- Job: carries and drives one wheel of a 250 kg outdoor robot, overhung from its bearings.
- Datum: the inner face of the mounting plate; distances run outward along the axis.
- Two 6205 bearings (25 × 52 × 15) at -75 to -60 and -12 to 3. The housing holds their outer rings against shoulders that face both ways.
- Next a loose sleeve from 3 to 18, a belt pulley from 18 to 53, and the wheel's hub from 53 to 120. Pulley and hub have 25 mm bores for an 8 × 7 × 80 key, DIN 6885 A.
- End washers, 33 mm across with a 10.5 bore, clamp the rings at -75 and the hub at 120.
- Wheel load 860 N at 95, three times that in shocks. Torque up to 60 N m. The belt pulls the pulley with up to 2 kN at 35.5, forward and 15° upward.
- The wheel comes off outward. Road spray.
- Four a year.

Everything on the outer side must slide off outward, so the axle only gets thinner that way. A collar of 30 mm from -60 to -12 lies between the bearings and locates both inner rings. The bearing seats are 25.01, a light press. Beyond them the axle is 24.96, so pulley and hub slide on.

The bending peaks at the outer bearing: 3 × 860 N × 99.5 mm = 257 N m upward from the wheel, and 2 kN × 40 mm = 80 N m from the belt, 15° above level. Together they make 289 N m, which over 1,534 mm³ is 188 N/mm². C45 yields at about 300 N/mm² and bears that, but not with sharp steps: in corners without a radius, where the bearing seats meet the collar, cracks would start as the axle turns. So both corners have a radius of 0.6, which the bearings' own 1 mm corners clear. In plain running, 860 N × 99.5 mm and the belt's 80 N m make 131 N m, of which 116 N m reach the outer corner, 7.5 mm further in: 76 N/mm². The radius raises that about 2.4 times, to some 180, and turned C45 bears about 200 without end; a sharp corner would raise it at least threefold, to 228. Shocks bring some 400 to the radius, which it bears a few thousand times.

One keyway, 4 deep from 25 to 105, serves pulley and hub. Under the pulley 60 N m presses the keyway's side with about 50 N/mm².

Both ends are tapped M10 and stop 1 mm short of the bearing and the hub, so that the washers clamp the stack and not the axle. It is turned from bar and zinc plated against spray.

The part in FreeCAD (millimetres):

```python
"""Axle."""

import math
import FreeCAD as App
import Part
from FreeCAD import Vector

X = Vector(1, 0, 0)
Z = Vector(0, 0, 1)
BEARING_PRESS = 0.02  # of a bearing in its N7 seat, and half of it on its k6 shaft; shoulders locate it
AXLE_D = 25
BEARING_SEATS = (-75, -12)
HUB_END = 120
SEAT_FILLET = 0.6  # where the bearing seats meet the collar; the bearings' own corners of 1 clear it
KEY = (8, 7, 80, 65)


def post(x, y, d, z0, z1):
    return Part.makeCylinder(d / 2, z1 - z0, Vector(x, y, z0), Z)


def arc(start, middle, end):
    return Part.Arc(start, middle, end).toShape()


def axle_section():
    a, b, c, r, end = *BEARING_SEATS, 1, AXLE_D / 2, HUB_END - 1
    k6 = r + BEARING_PRESS / 4
    f = SEAT_FILLET
    m = f * (1 - math.sqrt(0.5))
    lower = [Vector(0, 0, a + 1), Vector(k6 - c, 0, a + 1), Vector(k6, 0, a + 1 + c), Vector(k6, 0, a + 15 - f)]
    collar = [Vector(k6 + f, 0, a + 15), Vector(15, 0, a + 15), Vector(15, 0, b), Vector(k6 + f, 0, b)]
    upper = [
        Vector(k6, 0, b + f),
        Vector(k6, 0, b + 15),
        Vector(r - 0.02, 0, b + 16),
        Vector(r - 0.02, 0, end - c),
        Vector(r - c, 0, end),
        Vector(0, 0, end),
        lower[0],
    ]
    return Part.Face(Part.Wire([
        *Part.makePolygon(lower).Edges,
        arc(lower[-1], Vector(k6 + m, 0, a + 15 - m), collar[0]),
        *Part.makePolygon(collar).Edges,
        arc(collar[-1], Vector(k6 + m, 0, b + m), upper[0]),
        *Part.makePolygon(upper).Edges,
    ]))


def keyway():
    width, _, length, middle = KEY
    x, w = AXLE_D / 2 - 4, width / 2
    z0, z1 = middle - length / 2, middle + length / 2
    p1, p2 = Vector(x, w, z0 + w), Vector(x, w, z1 - w)
    p3, p4 = Vector(x, -w, z1 - w), Vector(x, -w, z0 + w)
    slot = Part.Wire([
        Part.LineSegment(p1, p2).toShape(),
        arc(p2, Vector(x, 0, z1), p3),
        Part.LineSegment(p3, p4).toShape(),
        arc(p4, Vector(x, 0, z0), p1),
    ])
    return Part.Face(slot).extrude(X * 5)


axle = axle_section().revolve(Vector(0, 0, 0), Z, 360)
axle = axle.cut(keyway())
axle = axle.cut(post(0, 0, 10, BEARING_SEATS[0], BEARING_SEATS[0] + 29))
axle = axle.cut(post(0, 0, 10, HUB_END - 29, HUB_END))

result = axle
Part.show(result)
```
